When a motor's supply fails, six springs push this moving plate 0.15 mm from an electromagnet onto a friction lining 38 to 46 mm across; when power returns, the magnet pulls it back. The magnet has an inner pole from 20 to 33 mm and an outer pole from 46 to 60 mm with 3.5 mm of steel behind its coil, and the springs, 30 N each, press on a 53 mm circle every 60° from 0°. Fixed 5.5 mm spacers on that circle at 30°, 150° and 270° must guide the plate and take its 1.5 N m share of braking torque, while a circlip 20.4 mm across turns on the shaft only 0.35 mm from its lining side; 3,000 plates are needed yearly.

The plate is both a magnetic bridge and a friction face, so it must be soft steel and flat. It is laser-cut from S235 over thickness, then both faces are ground, because any error eats into a 0.15 mm gap. Nickel plating protects the faces.

Thickness is 3.5 mm, the same as the steel behind the coil, since the same flux crosses both. The outside covers the outer pole at 60 mm. The bore is 22 mm: it clears the circlip, at the price of 1 mm of the inner pole.

Three open slots, 5.9 mm wide, straddle the spacers with 0.2 mm on each side, so the plate slides freely but cannot turn. Each takes 1,500 / (3 x 26.5) = 19 N. Their floors stay 0.55 mm outside the lining's edge, which keeps the friction band whole.

CAD program (CadQuery, mm):

```python
"""Brake armature."""

import cadquery as cq

BRAKE_D = 60
BRAKE_CIRCLE = 53
SPACER_ANGLES = (30, 150, 270)
ARMATURE_T = 3.5
ARMATURE_BORE = 22
SPACER_D = 5.5
SPACER_PLAY = 0.4

armature = (
    cq.Workplane("XY")
    .circle(BRAKE_D / 2)
    .circle(ARMATURE_BORE / 2)
    .extrude(ARMATURE_T)
    .polarArray(BRAKE_CIRCLE / 2 + SPACER_D / 2, SPACER_ANGLES[0], 360, len(SPACER_ANGLES))
    .slot2D(SPACER_D + SPACER_D + SPACER_PLAY, SPACER_D + SPACER_PLAY)
    .cutBlind(ARMATURE_T)
)

result = armature
```
